This piece joins the upper and lower caps of a clamp ring at the end of a small ROV's hull. We need 120 a year.

Datum: hull axis and ring mid-plane; x outboard, y up, z along the hull. The ring is an octagon, 130 mm across flats, 35 mm long, corners R3. The caps' joint faces lie at y ±24.2. Each brings two M3 screws at x 59, z ±11, and a 3.1 mm dowel hole at x 59, z 5, though on one side of the ring the upper cap has none. The upper cap comes off in service and must press on the hull flange, 109.94 mm in diameter, which then slides out along z.

A side rail, 12 mm thick and 34 mm high, lies on the flat and shares the knocks. An oblong peg, 18.8 (along z) × 16.8 mm, R3.5, comes through the rail, enters at x 65 and ends at x 55.5; the shoulder of its bracket bears on the rail. A 3 mm screw along z locks it at x 59.5. Knocks put 100 N on it, up to 98 mm outboard of the flat. It works in sea water and must weigh almost nothing there.

Near-zero weight in water points to ABS, at about 1.05 g/cm³. At 120 a year it is milled from block: profile from one face, the other face, then the socket, with the end holes in a jig.

The lower end sits at 24.2 mm and the upper one at 24.0 mm. The 0.2 mm slit lets the screws draw the top cap down onto the flange. The bore is 110.6 mm, centred 0.7 mm high, so it opens upward and never grips the flange.

Only 9.7 mm of wall stands behind the flat, so the 19 × 17 mm socket goes right through, and the peg stops 0.5 mm short of the flange. The lock hole is 3.4 mm, counterbored at both ends.

Screws undone in service need metal threads: each end has two 4 mm holes, 9 mm deep, for heat-set inserts. Each end also has a 2.95 mm hole for a pressed dowel. On the side where the upper cap has no dowel hole, the upper one stays empty: a dowel there would hold the cap off its seat.

CAD program (build123d, mm):

```python
"""Ring side."""

import math
from build123d import *

M3_CLEAR = 3.4
M3_INSERT_D = 4
M3_INSERT_HOLE = 9
FLAT = 65  # axis to a ring's flat
RING_L = 35
CORNER_R, EDGE_R = 3, 1.5
LIP_D = 107.4
SIDE_BORE, SIDE_RISE = 110.6, 0.7  # a side's bore runs on from the bottom cap's and opens upward, so that the U never grips the flange
SEAM, SLIT = 24.2, 0.2  # the lower seams are shut; the screws draw the upper ones shut too, and so spring the top cap onto the flange
CLAMP_X = 59
CLAMP_Z = 11
DOWEL_Z = 5
DOWEL_PRESS = 2.95
DOWEL_IN = 4.5
SOCKET_D = 23
LEAD_IN = 0.5
LOCK_R, LOCK_BORE, LOCK_DEPTH = 59.5, 6, 2.5
KEY_L = 19
KEY_W = 17
KEY_R = 3.5
KEY_DEPTH = 12
RAIL_T = 12


def polar(r, angle):
    return r * math.cos(math.radians(angle)), r * math.sin(math.radians(angle))


def flat_plane(angle, r=FLAT):
    """A ring's flat: z outward, x along the hull."""
    return Plane((*polar(r, angle), 0), x_dir=(0, 0, 1), z_dir=(*polar(1, angle), 0))


def turned(outline):
    """A solid of revolution about z from (r, z) corners."""
    with BuildPart() as solid:
        with BuildSketch(Plane.XZ):
            Polygon(*outline, align=None)
        revolve(axis=Axis.Z)
    return solid.part


def octagon(length):
    with BuildPart() as block:
        with BuildSketch() as outline:
            RegularPolygon(FLAT, 8, major_radius=False, rotation=22.5)
            fillet(outline.vertices(), CORNER_R)
        extrude(amount=length / 2, both=True)
        fillet(block.faces().filter_by(Plane.XY).edges(), EDGE_R)
    return block.part


def socket(depth):
    """The room of a peg socket under z = 0, with its lead-in."""
    r = SOCKET_D / 2
    return turned([(0, -depth), (r, -depth), (r, -LEAD_IN), (r + LEAD_IN, 0), (0, 0)])


def key_socket():
    """The room of a keyed socket under z = 0, long along x, with its lead-in."""
    with BuildPart() as room:
        with BuildSketch():
            RectangleRounded(KEY_L, KEY_W, KEY_R)
        extrude(amount=-KEY_DEPTH)
        with BuildSketch(Plane.XY.offset(-LEAD_IN)):
            RectangleRounded(KEY_L, KEY_W, KEY_R)
        extrude(amount=LEAD_IN, taper=-45)
    return room.part


def lock_hole(length, bore=LOCK_BORE, depth=LOCK_DEPTH):
    """The room of a cross hole along z, counterbored at both ends."""
    r, h = M3_CLEAR / 2, length / 2
    return turned([(0, -h), (bore / 2, -h), (bore / 2, depth - h), (r, depth - h), (r, h - depth), (bore / 2, h - depth), (bore / 2, h), (0, h)])


def end_ring(bore, rise, lip):
    with BuildPart() as ring:
        add(octagon(RING_L))
        Cylinder(LIP_D / 2, RING_L, mode=Mode.SUBTRACT)
        with Locations((0, rise, -lip)):
            Cylinder(bore / 2, RING_L, mode=Mode.SUBTRACT)
        with Locations(*[flat_plane(a) for a in (45, 90, 135)]):
            add(socket(RAIL_T), mode=Mode.SUBTRACT)
        with Locations(flat_plane(0)):
            add(key_socket(), mode=Mode.SUBTRACT)
        with PolarLocations(LOCK_R, 8):
            add(lock_hole(RING_L), mode=Mode.SUBTRACT)
    return ring.part


with BuildPart() as side:
    add(end_ring(SIDE_BORE, SIDE_RISE, 0))
    with Locations((FLAT, -SLIT / 2, 0)):
        Box(FLAT, 2 * SEAM - SLIT, 2 * RING_L, mode=Mode.INTERSECT)
    for angle, end in ((90, SEAM - SLIT), (270, SEAM)):
        with Locations(*[Plane((CLAMP_X, *polar(end, angle)[1:], z), z_dir=(*polar(1, angle), 0)) for z in (-CLAMP_Z, CLAMP_Z)]):
            Hole(M3_INSERT_D / 2, M3_INSERT_HOLE)
        with Locations(Plane((CLAMP_X, *polar(end, angle)[1:], DOWEL_Z), z_dir=(*polar(1, angle), 0))):
            Hole(DOWEL_PRESS / 2, DOWEL_IN)

result = side.part
```
